The model's antenna reflector stands in front of a flat wall, hollow side outward. Ten are made a year, in a shop without steel moulds.
- Outline from the customer's drawing: a 220 mm circle cut to 168 mm between two flats, with well-rounded corners.
- Its middle is clamped between a spacer behind and a hub in front, both 30 mm across. The spacer holds it 12 mm off the wall.
- An M5 screw passes through the centre. A 3 mm dowel, 11 mm from the centre and in line with the long axis, sets its angle.
- A dome, 33 mm high and 79 across, stands on the same wall with its centre 143 mm from the dish's centre. The dish's rim overlaps it in front view and must not touch it.

A shallow bowl in small numbers suits vacuum forming: 2 mm ABS sheet drawn over one turned pattern. The hollow side lies on the pattern, so the face that visitors see has the true shape.

I give it a radius of 270 mm. The rim then stands about 23 mm in front of the middle, and its back is some 34 mm off the wall. Where it overlaps the dome, the dome is only about 16 mm high, so there is ample room. A flat disc, 12 mm off the wall, would hit it.

A bowl can't be clamped square, so the pattern has a 34 mm flat, wider than the hub. The back is faced on the mill until the middle is 1.6 mm thick, which gives spacer and hub parallel seats. The outline is trimmed on the mill too, with 40 mm corners. The holes are 5.5 mm for the screw and 3.2 mm for the dowel.

The part in CadQuery (millimetres):

```python
"""Dish."""

import math
import cadquery as cq

DISH_D = 220
DISH_FLATS = 168
DISH_CORNER = 40
DISH_R, DISH_T, DISH_SEAT = 270, 2, 34  # the mirror face's radius, the sheet, the flat middle
DISH_SEAT_T = 1.6  # the middle is faced to this thickness, where hub and spacer clamp it
DOWEL_R = 11
CLEAR = {3: 3.4, 4: 4.5, 5: 5.5, 6: 6.6, 8: 9}  # ISO 273 medium
WOOD_CLEAR = 3.2


def dish_form(skin, top, depth):
    """The dish's pattern from that top down to that depth, with a skin on it: hollow side down, the flat middle of its mirror face on z = 0."""
    ball = (
        cq.Workplane("XY")
        .sphere(DISH_R + skin)
        .translate((0, 0, -math.sqrt(DISH_R**2 - (DISH_SEAT / 2) ** 2)))
    )
    return (
        cq.Workplane("XY", origin=(0, 0, top))
        .circle(DISH_R)
        .extrude(-(depth + top))
        .intersect(ball)
    )


def dish_outline():
    flats = cq.Workplane("XY").rect(DISH_FLATS, 2 * DISH_D).extrude(DISH_D / 2, both=True)
    return (
        cq.Workplane("XY")
        .circle(DISH_D / 2)
        .extrude(DISH_D / 2, both=True)
        .intersect(flats)
        .edges("|Z")
        .fillet(DISH_CORNER)
    )


dish = (
    dish_form(DISH_T, DISH_SEAT_T, DISH_D / 4)
    .cut(dish_form(0, 0, DISH_D / 2))
    .intersect(dish_outline())
)
dish = (
    dish.faces(">Z")
    .workplane(origin=(0, 0, 0))
    .hole(CLEAR[5])
    .pushPoints([(0, DOWEL_R)])
    .hole(WOOD_CLEAR)
)

result = dish
```
